- Leads rise through the middle of a robot's base joint, which turns 155° each way. This part holds them as high as possible above it, so the twist spreads over more length.
- Datum: midpoint between two M5 threads, 68 mm apart across, on level posts.
- The joint's axis is 44 mm behind the datum; the leads' lower tie is 248 mm beneath it.
- Four places to tie: two on the left for the bundle going down, one on the right coming up, one going down to the motors.
- A motor behind has its sockets facing forward on the centre line, 85 and 117 mm up, 74 and 94 mm back. Their leads come from the front.
- Free room: 200 mm wide, 220 mm high.
- About 50 N sideways from the leads at a hard start.
- 500 a year.

Height is the purpose, so I make an upright frame with a foot: 3 mm mild steel, laser-cut and bent once, then zinc plated. It is 164 mm wide and 184 high. The top tie sits 173 mm above the posts, which puts 421 mm between it and the lower tie.

The motor's sockets look straight at the frame while their leads come from the other side. A window, 104 mm wide and 140 high, lets the plugs and leads through. What remains is two 30 mm uprights and a 24 mm bar on top, with a pair of slots for each of the four ties: three on the uprights, one in the bar.

Bending is worst at the window's foot. With 50 N at the top tie, 153 mm higher, the two uprights have 90 mm³ between them and see 85 MPa, well within S235. The foot is 18 mm deep, with its two holes at 68 mm.

CAD program (build123d, mm):

```python
"""Cable mast. Holds the leads high over the base joint, so that they twist along more length.

The origin is under the foot, where the bend starts: level with the brief's datum and 9 mm behind it. y points to the back, z up.
"""

from build123d import *

RIGHT, BACK, UP = Vector(1, 0, 0), Vector(0, 1, 0), Vector(0, 0, 1)
FRONT = -BACK
CLEARANCE = {3: 3.4, 4: 4.5, 5: 5.5, 6: 6.6, 8: 9, 10: 11, 12: 13.5}
BRIDGE, BRIDGE_HOLES, TIE_SLOTS = (84, 16, 3), 68, (18, 4, 9)  # slots: pitch, width, length
BEND_R = BRIDGE[2]  # inside radius of the bend, the same as the sheet's thickness
MAST = (164, 178)
MAST_FOOT = 18
MAST_WINDOW = (52, 14, 154)  # half width, bottom, top
MAST_TIES = {"left mast": (-67, 132), "turret": (-67, 62), "right mast": (27, 167), "motors": (67, 116)}  # x, height


def across(y):
    """Sketch plane with x to the right and z up; it looks to the front."""
    return Plane.XZ.offset(-y)


def outline(points, radius=0):
    """A closed polygon; a third number on a point is the radius of that corner."""
    with BuildSketch() as sketch:
        with BuildLine():
            Polyline([p[:2] for p in points], close=True)
        make_face()
        for p in points:
            if r := p[2] if len(p) > 2 else radius:
                fillet(sketch.vertices().sort_by_distance(p[:2])[0], r)
    return sketch.face()


def rectangle(u0, u1, v0, v1, radius=0):
    return outline([(u0, v0), (u1, v0), (u1, v1), (u0, v1)], radius)


def bracket_face(points, ties=(), holes=(), window=None):
    """One face of a cable bracket, with a pair of slots for each tie."""
    with BuildSketch() as sketch:
        add(outline(points))
        for tie in ties:
            with Locations(tie), GridLocations(TIE_SLOTS[0], 0, 2, 1):
                RectangleRounded(*TIE_SLOTS[1:], 1, mode=Mode.SUBTRACT)
        for hole in holes:
            with Locations(hole):
                Circle(CLEARANCE[5] / 2, mode=Mode.SUBTRACT)
        if window:
            add(window, mode=Mode.SUBTRACT)
    return sketch.face()


FOLDED = Plane((0, BEND_R, BRIDGE[2] + BEND_R), RIGHT, FRONT)  # the inner face of a bracket's flange


def bent_bracket(foot, flange, span):
    """The foot lies on z = 0 and ends at y = 0, where a square bend of that span in x leads to the flange."""
    t = BRIDGE[2]
    with BuildPart() as part:
        extrude(foot, t, UP)
        revolve(across(0) * rectangle(*span, 0, t), Axis((0, 0, t + BEND_R), RIGHT), 90)
        extrude(FOLDED * flange, t, BACK)
    return part.part


def mast_faces():
    half, height, (side_x, bottom, top) = MAST[0] / 2, MAST[1], MAST_WINDOW
    foot = [(half, 0), (-half, 0), (-half, -MAST_FOOT, 4), (half, -MAST_FOOT, 4)]
    frame = [(-half, 0), (half, 0), (half, height, 30), (-half, height, 30)]
    return (bracket_face(foot, holes=[(s * BRIDGE_HOLES / 2, -MAST_FOOT / 2) for s in (1, -1)]),
            bracket_face(frame, MAST_TIES.values(), window=rectangle(-side_x, side_x, bottom, top, 10)), (-half, half))


result = bent_bracket(*mast_faces())
```
